The parking brake of a small electric van grips a disc on the gearbox's input shaft. Its bought caliper needs a mount on the gearbox.

Datum: the shaft's axis and the gearbox's end face.

- Gearbox: four M10 threads, 18 mm deep, on a 90 mm circle at 45°, in a boss that reaches 57.5 mm from the axis
- Caliper: mounting face 12 mm out from the gearbox's face; two M10 threads, 18 mm deep, 88 mm to one side of the axis and 34 mm above and below it, open toward the gearbox
- On the gearbox's side of the caliper's mounting face, at least 50 mm of depth is free in line with those two threads
- A shaft seal of 35 mm diameter sits in the gearbox round the shaft and should come out with the mount in place
- Brake disc: 140 mm diameter, its near face 24 mm out from the gearbox's face
- Braking torque 65 N m
- Splashed from the road; 1,500 a year

With the caliper's face 12 mm out from the gearbox, a single flat plate of 12 mm puts it there without spacers or bends. Mild steel S235, laser cut, is enough: 65 N m on four screws at 45 mm radius is only 360 N each, or about 600 N on the worst two with the pads' one-sided pull.

The outline is a band drawn round three circles: 57 mm radius over the gearbox's boss, and 13 mm round each caliper screw. This joins the two ears straight to the body, with no narrow neck.

All six holes are 11 mm and plain. M10 by 25 screws then reach 13 mm into the gearbox from one side and 13 mm into the caliper from the other, and the caliper's screw heads fit in the free depth behind the plate. The gearbox's screws are socket cap screws with heads 10 mm high, which end 2 mm short of the disc, so they take no washers. The 64 mm bore lets the shaft seal out. The plate gets a cathodic dip coat of about 20 µm, not powder: screws that clamp only 12 mm stretch by a few hundredths of a millimetre, and a thick coat that creeps under their heads and in the joints would let them come loose.

CAD program (CadQuery, mm):

```python
"""Park bracket. The shaft's axis is z, which runs out of the gearbox; the gearbox's end face is at z = 75, and y is up."""

from math import acos, atan2, cos, hypot, pi, sin
import cadquery as cq

SIDES = (-1, 1)  # below and above the axis
FLANGE_T = 12
CASE_FACE = 75
MOTOR_PCD = 90
PARK_BOLTS = [(-88, side * 34) for side in SIDES]
MOTOR_R = MOTOR_PCD / 2 + 12
BOLT_R = 13

# The outline is a band drawn round the motor's circle and the two park bolts.
u, v = PARK_BOLTS[1]
a = atan2(v, u) - acos((MOTOR_R - BOLT_R) / hypot(u, v))  # where the sloping sides touch the circles
mid = (a + pi) / 2
motor_x, motor_y = MOTOR_R * cos(a), MOTOR_R * sin(a)
bolt_x, bolt_y = u + BOLT_R * cos(a), v + BOLT_R * sin(a)
mid_x, mid_y = u + BOLT_R * cos(mid), v + BOLT_R * sin(mid)

result = (
    cq.Workplane("XY", origin=(0, 0, CASE_FACE))
    .moveTo(motor_x, -motor_y)
    .threePointArc((MOTOR_R, 0), (motor_x, motor_y))
    .lineTo(bolt_x, bolt_y)
    .threePointArc((mid_x, mid_y), (u - BOLT_R, v))
    .lineTo(u - BOLT_R, -v)
    .threePointArc((mid_x, -mid_y), (bolt_x, -bolt_y))
    .close()
    .extrude(FLANGE_T)
    .faces(">Z")
    .workplane(origin=(0, 0, 0))
    .hole(64)
    .polarArray(MOTOR_PCD / 2, 45, 360, 4)
    .hole(11)
    .pushPoints(PARK_BOLTS)
    .hole(11)
)
```
